In a wall-hung solar inverter, four power transistors lie in a row above an earthed heat sink. This part insulates them from the sink and passes on their heat.

- Datum: the row's middle on the sink's face; x along the row, y away from the leads.
- Cases: live metal backs, 16 mm wide at x = ±12.5 and ±37.5, from y = -7 to 14.
- Leads: they turn up toward the circuit board, with their outer faces at y = -12.35.
- Insulation: 1,100 V; at least 8 mm from a case over the part's surface to the sink, and 4.5 mm through air from the leads.
- Heat: up to 25 W a transistor, with at most 5 K lost across the part. Thermal paste fills the joints on both its faces.
- Pressure: 54 N on each case.
- Room: a locating frame with a 1.2 mm rim surrounds the part in an opening of x = ±54.75, y = ±23.5. The frame has 3 mm pegs at y = -20 and roofs the part at 1.1 mm. It leaves 0.3 mm of play at each edge of the part and up to 0.3 mm at each side of a case, as its pockets widen toward the sink.
- Quantity: 60,000 a year.

The part has to stop 1,100 V and still let 25 W through an area of 16 x 21 mm. Alumina does both. At 1 mm thick and 24 W/mK it costs 25 x 0.001 / (24 x 0.016 x 0.021) = 3.1 K. A soft pad of 0.3 mm at 2 W/mK would cost 11 K, over the 5 K allowed.

The plate stands out 7.7 mm beyond the row's ends and the cases' upper edges. With its thickness that makes 8.7 mm to the sink when all lies centred. On the lead side it runs 4.65 mm past the leads. Less 0.5 mm of play and 0.1 mm of trimming tolerance, and with the plate's edge of 1 mm, at least 5.05 mm of air remain to the sink. This gives 106.4 x 38.7 mm.

Margins of 7 mm would miss the 8 mm: the play of 0.3 mm in the frame and 0.3 mm at the case would leave 7.4 mm, and a firing tolerance of 0.5% would take up to another 0.5 mm at the ends. So the margins are 0.7 mm wider, and the plate is trimmed by laser after firing, to within 0.1 mm. It doesn't go into the frame of the brief. The frame's designer is asked to reduce the play round the plate to 0.2 mm, and the rim to 0.6 mm at the ends and 0.85 mm at the upper edge; the frame's outline stays. That gives 7.7 + 1 - 0.2 - 0.3 - 0.1 = 8.1 mm. The opening stays as it is, because the groove of the heat sink's gasket lies only 1.75 mm beyond one end.

One plate serves all four cases. Separate plates with the same margins would be 16 + 15.4 = 31.4 mm wide, and the cases' middles are only 25 mm apart.

It has no holes, because one under a case would open a path of about 1 mm from live metal to the sink. So thin and flat a shape is punched from cast tape and fired, slightly oversize for the laser. The corners have a 1 mm radius.

CAD program (build123d, mm):

```python
"""Bridge insulator plate. The origin is the middle of its face on the sink, which lies at y = 2.35 from the row's middle."""

from build123d import *

DEVICE_PITCH = 25
DEVICE_W = 16
# Trimmed by laser after firing, to within 0.1
ALUMINA_L, ALUMINA_T, ALUMINA_MARGIN = 38.7, 1, 7.7  # from a case over the plate's edge to the sink it is at least 8, for 1100 V


def plate_width(count):
    return (count - 1) * DEVICE_PITCH + DEVICE_W + 2 * ALUMINA_MARGIN


count = 4

with BuildPart() as plate:
    with BuildSketch():
        RectangleRounded(plate_width(count), ALUMINA_L, 1)
    extrude(amount=ALUMINA_T)

result = plate.part
```
